Sixteen sprung arms swing on a fixed shaft and keep fine wires taut. This block holds the shaft's right end on a stem that comes from the machine behind it.

Taken from the shaft's axis at its end face (x outward, y to the rear, z up):
- Shaft: 12 mm, with an M6 thread in its end and two level flats, 9 mm apart, which run 3.5 mm in from the end before they rise to the full round.
- Stem: 12 mm round, pointing forward, with its axis at x 7, z -21. Its front face is at y 10 and has an M6 thread.
- The shaft must not turn, as the arms' stops bear on it.
- Worst load with twelve wires at 5 N: 60 N across this end and a torque of 4.7 N m about the shaft.
- The shaft comes off for a change of springs, with ordinary keys.
- 150 a year.

Two round bars meet at a right angle, 21 mm apart in height, and one must not turn. I mill a 20 x 20 x 39 mm block from S235 bar.

On its inner side a seat, 9 mm high and 3 mm deep, takes the shaft's flats. They carry the 4.7 N m, so this does not hang on the friction of a screw. The seat is 13 mm long, which leaves the 12 mm shaft 0.5 mm at each end, and its corners have a 2.5 mm radius for the cutter.

One M6 screw enters from the outer side and draws the shaft's end against the seat's floor. Its head is sunk: 3 mm of seat, 11 mm clamped and 6 mm of counterbore make up the 20 mm.

A second M6, sunk from the front, holds the block to the stem's face. Taking out the shaft's screw at each end and one block frees the shaft.

The model, in FreeCAD:

```python
"""Right shaft end block."""

import FreeCAD as App
import Part
from FreeCAD import Vector

RIGHT = Vector(1, 0, 0)
FRONT = Vector(0, -1, 0)


def pm(half, centre=0):
    return (centre - half, centre + half)


def mid(span):
    return (span[0] + span[1]) / 2


def size(span):
    return span[1] - span[0]


def block(xs, ys, zs):
    return Part.makeBox(size(xs), size(ys), size(zs), Vector(xs[0], ys[0], zs[0]))


CLEARANCE = {6: 6.6}
COUNTERBORE = {6: 11}
TAKE_UP_AXIS = (371, 1509)
TAKE_UP_SHAFT_D = 12
END_BLOCK_X, END_BLOCK_Y, END_BLOCK_Z, STANDOFF_HEIGHT = (322, 342), pm(10, TAKE_UP_AXIS[0]), (1479, 1518), 1488
SHAFT_TANG_X = (END_BLOCK_X[0], END_BLOCK_X[0] + 3)
SHAFT_TANG_H = 9


def screw_hole(d, grip, way, at, sink):
    """Clearance hole and counterbore. at: where the thread begins; way: toward the head; grip: what is clamped; sink: counterbore depth."""
    clearance = Part.makeCylinder(CLEARANCE[d] / 2, grip + sink, at, way)
    counterbore = Part.makeCylinder(COUNTERBORE[d] / 2, sink, at + way * grip, way)
    return clearance.fuse(counterbore)


y, z = TAKE_UP_AXIS
p = block(END_BLOCK_X, END_BLOCK_Y, END_BLOCK_Z)

# Slot for the shaft's tang, with round corners
tang = block(SHAFT_TANG_X, pm(TAKE_UP_SHAFT_D / 2 + 0.5, y), pm(SHAFT_TANG_H / 2, z))
tang = tang.makeFillet(2.5, [e for e in tang.Edges if e.BoundBox.XLength > 1])
p = p.cut(tang)

# End block screw and take-up shaft screw
p = p.cut(screw_hole(6, 14, FRONT, Vector(mid(END_BLOCK_X), END_BLOCK_Y[1], STANDOFF_HEIGHT), 6))
p = p.cut(screw_hole(6, 11, RIGHT, Vector(SHAFT_TANG_X[1], y, z), 6))

# The origin is in the middle of the underside; datum is where that lies in the machine
datum = Vector(mid(END_BLOCK_X), mid(END_BLOCK_Y), END_BLOCK_Z[0])
result = p.removeSplitter().translated(-datum)
Part.show(result)
```
